- A rotary union under a robot's wrist has an outer ring that must not turn with the tool. This part holds it.
- Datum: a machined seat, 25 across, on the underside of the wrist, 136 mm from the turning axis, with an M10 thread 16 deep.
- The ring lies 92.5 to 109.5 mm below the seat. It has a radial slot, 14.1 mm wide, on the same radius.
- A gauge pin touches the part's side 74 mm below the seat when the axis is reset, so the side must be straight and round.
- Load: the union's drag, taken as 15 N m, or 110 N at this radius, in both directions.
- Fitters must be able to take it out after years in dust.
- 200 a year.

A straight round pin of 14 mm suits both the slot and the gauge. It has 0.1 mm of play in the slot, so the ring can settle on its own bearings without rattling much.

The pin is 110 long below its seat and passes right through the ring. The ring's middle is 101 mm down, so 110 N bends the root by 11.1 N m. A 14 mm section has 269 mm³: 41 MPa, easy for C45.

The end carries an M10 thread behind a 7.8 mm neck. The neck lets the full shoulder pull flat against the machined seat, and this contact, not the thread, keeps the pin upright. The threaded end is 13 long and stays clear of the hole's bottom.

A 5 mm cross hole, 40 below the seat, takes a bar for tightening and removal. If it comes to lie in line with the load, the stress there is about 54 MPa, which is still low. The pin is turned in two chuckings and zinc plated.

The model, in CadQuery:

```python
"""Torque pin."""

import cadquery as cq

# pin body
piece = (
    cq.Workplane("XY", origin=(0, 0, -110))
    .circle(7)
    .extrude(110)
    .faces("<Z")
    .chamfer(1)
    .faces(">Z")
    .chamfer(0.5)
)

# undercut and M10 x 1.5 thread, at its major diameter
piece = (
    piece.faces(">Z")
    .workplane(origin=(0, 0, 0))
    .circle(3.9)
    .extrude(3.5)
    .faces(">Z")
    .workplane(origin=(0, 0, 0))
    .circle(5)
    .extrude(13 - 3.5)
    .faces(">Z")
    .chamfer(1)
)

# cross hole
cross_hole = cq.Workplane("YZ", origin=(0, 0, -40)).circle(5 / 2).extrude(8, both=True)

result = piece.cut(cross_hole)
```
